A hinged flap in a pool cleaner's intake has a round peg at each end. Each peg drops from above into an open slot in the chassis. This piece closes the slot, so that the peg can turn but not climb out.

Datum: the top of a screw boss beside the slot, with x running toward the flap.
- Boss: 6.2 mm across at its top, with a pilot hole for a 2.9 mm tapping screw, head 5.5 mm.
- Slot: cut in a fin from x = 6.6 to 8.9 mm whose top is level with the boss; 4.8 mm wide at the bottom and slightly wider above.
- Peg: 4.5 mm, axis 3.5 mm below the datum.
- The flap's edge sweeps past at x = 9.6 mm.
- Upward load: 10 N if debris jams the flap.
- Wet, chlorinated; fitted by hand with a screwdriver.
- 120,000 a year.

One screw must hold the piece without letting it turn. I use a plate 12.6 × 8.4 × 2.5 mm with a short tongue that fits into the slot. The tongue is 4.5 mm wide, so the slot's sides stop rotation, and it reaches 1.1 mm down. The top of the peg lies 1.25 mm down, which leaves 0.15 mm for it to turn freely.

A plate that ended at x = 9.3 mm would be 0.3 mm short of the flap's edge when the flap is centred. That is too little: the flap can slide about 0.6 mm sideways before it meets the fin, and as it opens it would then catch under the plate's end. So the plate ends at x = 8.5 mm and the tongue at x = 8.35 mm, which keeps them behind the fin's face even with the 0.2 mm that the screw hole lets the plate shift. The screw hole is 3.3 mm.

With 10 N on the tongue and the screw head's edge 4.6 mm away, the plate bends at 10 × 4.6/(8.4 × 2.5²/6) = 5 MPa. That is little for acetal, which also lets the peg rub with little wear. It is moulded with the parting at the plate's underside and needs no slides.

CAD program (build123d, mm):

```python
"""Flap keeper."""

import math
from build123d import *

WALL = 2.5
DRAFT = 1.0
RIB_DRAFT = 0.6
CLEAR_D = 3.2
PEG_SEAT = 4.8
CRADLE_RISE = 3.5
KEEPER_REACH = 7.75


def tan(angle):
    return math.tan(math.radians(angle))


def post(at, d, z0, z1, draft=RIB_DRAFT):
    """A round boss or hole, d across at z0 and narrowing toward z1."""
    plane, height = Plane((at[0], at[1], z0), z_dir=(0, 0, z1 - z0)), abs(z1 - z0)
    return Solid.make_cone(d / 2, d / 2 - height * tan(draft), height, plane) if draft else Solid.make_cylinder(d / 2, height, plane)


def outline(points, radius=0.0):
    with BuildSketch() as sketch:
        with BuildLine():
            Polyline(*points, close=True)
        make_face()
        if radius:
            fillet(vertices(), radius)
    return sketch.face()


def oblong(half, radius, at=(0, 0), grow=0.0):
    with BuildSketch() as sketch:
        with Locations(at[:2]):
            RectangleRounded(2 * (half[0] + grow), 2 * (half[1] + grow), radius + grow)
    return sketch.face()


def drawn(face, z0, z1, draft=DRAFT):
    """A face drawn from z0 to z1, narrowing by the draft."""
    solid = Solid.extrude(Pos(0, 0, z0) * face, (0, 0, z1 - z0))
    sides = [f for f in solid.faces() if f.bounding_box().size.Z > 1e-3]
    return solid.draft(sides, Plane((0, 0, z0), z_dir=(0, 0, z1 - z0)), draft) if draft else solid


def pad(half, radius, z0, z1, draft=DRAFT, at=(0, 0), grow=0.0):
    return drawn(oblong(half, radius, at, grow), z0, z1, draft)


def rib(x, y, z0, z1, draft=RIB_DRAFT):
    return drawn(outline([(x[0], y[0]), (x[1], y[0]), (x[1], y[1]), (x[0], y[1])]), z0, z1, draft)


rise = CRADLE_RISE

with BuildPart() as plate:
    add(pad((6.3, 4.2), 1.5, 0, WALL, 2, (2.2, 0)))    # plate and tongue end behind the fin's face, clear of the flap
    add(rib((KEEPER_REACH - 1.4, KEEPER_REACH + 0.6), (-PEG_SEAT / 2 + 0.15, PEG_SEAT / 2 - 0.15), 0, PEG_SEAT / 2 - rise))
    add(post((0, 0), CLEAR_D + 0.1, WALL, 0), mode=Mode.SUBTRACT)

result = plate.part
```
